Six M4 bolts at robot potential hold a live brass torch flange to a wrist. Each needs a sleeve that keeps bolt and brass apart.

Measured from the flange's outer face:
- The flange hole is 7.5 mm across and 6.5 mm deep; the sleeve must stay in it when the bolt is out.
- Behind the flange lies an insulating disc with a 6.2 mm hole in line. Other features locate the flange, so the sleeve must not touch this hole.
- A 9 × 0.8 mm washer with a 4.3 mm hole is glued to the sleeve under the bolt's head.
- Above the face there is a pocket 12 mm across and 7.4 mm deep, which also holds the 4 mm bolt head.
- Bolt torque is 2 N m, about 2.5 kN of clamping force.
- At least 3 mm of surface path from brass to bolt, in grinding dust.
- 6,000 a year.

Clamping force and insulation together point to cotton-phenolic rod, which creeps less than a soft thermoplastic. It turns complete in one chucking.

The washer spreads 2.5 kN over 49 mm², or 51 MPa. The 11.4 mm collar is 2.4 mm thick under the washer and has a rim 0.8 mm high that holds it flush. With the bolt head the stack is 7.2 mm high, inside the 7.4 mm pocket.

The body is 7.55 mm across, a light press in the hole. It stops 0.1 mm short of the flange's far face, so the bolt clamps the flange and not the bush.

A 5.9 mm nose goes on into the disc with 0.15 mm of clearance all round. It lengthens the surface path to 0.8 + 1.6 + 0.8 = 3.2 mm. The 4.3 mm bore clears M4.

The part in FreeCAD (millimetres):

```python
"""Insulating bush."""

import FreeCAD as App
import Part
from FreeCAD import Vector

PILOT_H = 4
DISC_TOP = 10.5
MOUNT_HOLE = 7.5
INSULATOR_HOLE = 6.2
BUSH_BORE, BUSH_HEAD_D, BUSH_HEAD_H, BUSH_PLAY, BUSH_PRESS = 4.3, 11.4, 2.4, 0.1, 0.05  # the bore clears M4 to ISO 273, fine
BUSH_L, BUSH_NOSE = DISC_TOP - PILOT_H - BUSH_PLAY, 1.6  # the nose enters the disc: 3.2 of creepage from brass to bolt
BUSH_NOSE_D = INSULATOR_HOLE - 0.3  # the noses stand clear in their holes: pilot and dowel locate the flange
M4_WASHER = (4.3, 9, 0.8)  # ISO 7089, glued in a recess of the collar, which bears 50 MPa with the bolts at 2 N m
BUSH_TOP = BUSH_HEAD_H + M4_WASHER[2]
BUSH_OUTSIDE = [(BUSH_NOSE_D, -BUSH_L - BUSH_NOSE, 0.3), (BUSH_NOSE_D, -BUSH_L), (MOUNT_HOLE + BUSH_PRESS, -BUSH_L, 0.4),
                (MOUNT_HOLE + BUSH_PRESS, 0), (BUSH_HEAD_D, 0), (BUSH_HEAD_D, BUSH_TOP)]
BUSH_INSIDE = [(BUSH_BORE, -BUSH_L - BUSH_NOSE), (BUSH_BORE, BUSH_HEAD_H), (M4_WASHER[1] + BUSH_PLAY, BUSH_HEAD_H), (M4_WASHER[1] + BUSH_PLAY, BUSH_TOP)]


def half_section(outside, inside):
    """The section of a round piece, from its two outlines."""
    corners = outside + inside[::-1]
    points = [Vector(d / 2, 0, z) for d, z, *_ in corners]
    outline = []
    for i, (d, z, *edge) in enumerate(corners):
        corner = points[i]
        if edge:
            for neighbour in (points[i - 1], points[(i + 1) % len(points)]):
                outline.append(corner + (neighbour - corner).normalize() * edge[0])
        else:
            outline.append(corner)
    return Part.Face(Part.makePolygon(outline + outline[:1]))


bush = half_section(BUSH_OUTSIDE, BUSH_INSIDE).revolve(Vector(0, 0, 0), Vector(0, 0, 1), 360)

result = bush
Part.show(result)
```
